Background: eight UV-C lamps stand in a circle round a column, which holds them and should throw their inward light back out. Two of these shells, facing each other, make the column. Heights count from its lower end.

- Column length: 1,317 mm.
- Lamps are every 45°, centred 85 mm from the axis.
- Each lamp has two clamps, at 197.5 and 1,287.5 mm. A clamp needs a flat seat 16 mm behind the lamp's centre, reaching 26.5 mm to one side, and an M4 screw 21 mm to that side.
- An octagonal plate, 134.8 mm across flats, sits inside each end.
- A knock at the top bends the whole column with up to 80 N·m.
- Constant UV-C and disinfectant wiping.
- 300 shells a year.

Reflection picks the material: bare polished aluminium returns about 70% of UV-C, stainless under 30%. I use 5052-H32 sheet, 1.5 mm thick, laser-cut and bent four times, with the mirror polish left until both shells are welded.

The clamp seats fix the flats at 85 − 16 = 69 mm from the axis, so the column is an octagon 138 mm across. Half a flat is 28.6 mm, which leaves the 26.5 mm clamp foot clear of the bend.

Each shell has three whole flats and two half ones. That puts the two seams mid-flat, behind lamps, and not on a bend. Eight 5.4 mm holes take clinch nuts, since nobody can reach inside to hold a loose one. Bending stress in the closed column is only about 4 MPa.

The part in CadQuery (millimetres):

```python
"""Column half. Three whole flats and two half ones: the seams lie behind two lamps. Bare polished aluminium mirrors 70% of UV-C, stainless under 30%."""

import math
import cadquery as cq

HEIGHT = 1575
DECK_Z = 230
WALL = 1.5
CLINCH = {4: (5.4, 7.9, 2), 6: (8.7, 11, 4)}  # self-clinching nuts: hole, body, height
LAMPS = 8
FACES = [k * 360 / LAMPS for k in range(LAMPS)]
COLUMN_AF = 138
COLUMN_T, COLUMN_BEND = 1.5, 1.5  # aluminium
STANDOFF_H = 25
CAP_Z = HEIGHT - WALL - STANDOFF_H
SHIM_T = WALL
COLUMN_Z = DECK_Z + SHIM_T
COLUMN_L = CAP_Z - COLUMN_Z
CLAMP_Z, CLAMP_SCREW = (429, 1519), 21


def ray(angle, r=1, z=0):
    return cq.Vector(r * math.cos(math.radians(angle)), r * math.sin(math.radians(angle)), z)


def facing(angle, r, z):
    """On a wall: z points outward, y up."""
    return cq.Plane(origin=ray(angle, r, z), xDir=ray(angle + 90), normal=ray(angle))


def octagon(af, corner):
    """One flat faces each lamp."""
    r = af / 2 / math.cos(math.pi / LAMPS)
    return (
        cq.Workplane("XY")
        .polyline([ray(angle + 180 / LAMPS, r) for angle in FACES])
        .close()
        .extrude(COLUMN_L)
        .edges("|Z")
        .fillet(corner)
    )


half = cq.Workplane("XY").box(2 * COLUMN_AF, COLUMN_AF, COLUMN_L, centered=(True, False, False))
part = (
    octagon(COLUMN_AF, COLUMN_BEND + COLUMN_T)
    .cut(octagon(COLUMN_AF - 2 * COLUMN_T, COLUMN_BEND))
    .intersect(half)
)
for angle in FACES[1:5]:
    for z in CLAMP_Z:
        part = part.cut(
            cq.Workplane(facing(angle, COLUMN_AF / 2, z - COLUMN_Z))
            .center(-CLAMP_SCREW, 0)
            .circle(CLINCH[4][0] / 2)
            .extrude(2 * COLUMN_T, both=True)
        )

result = part
```
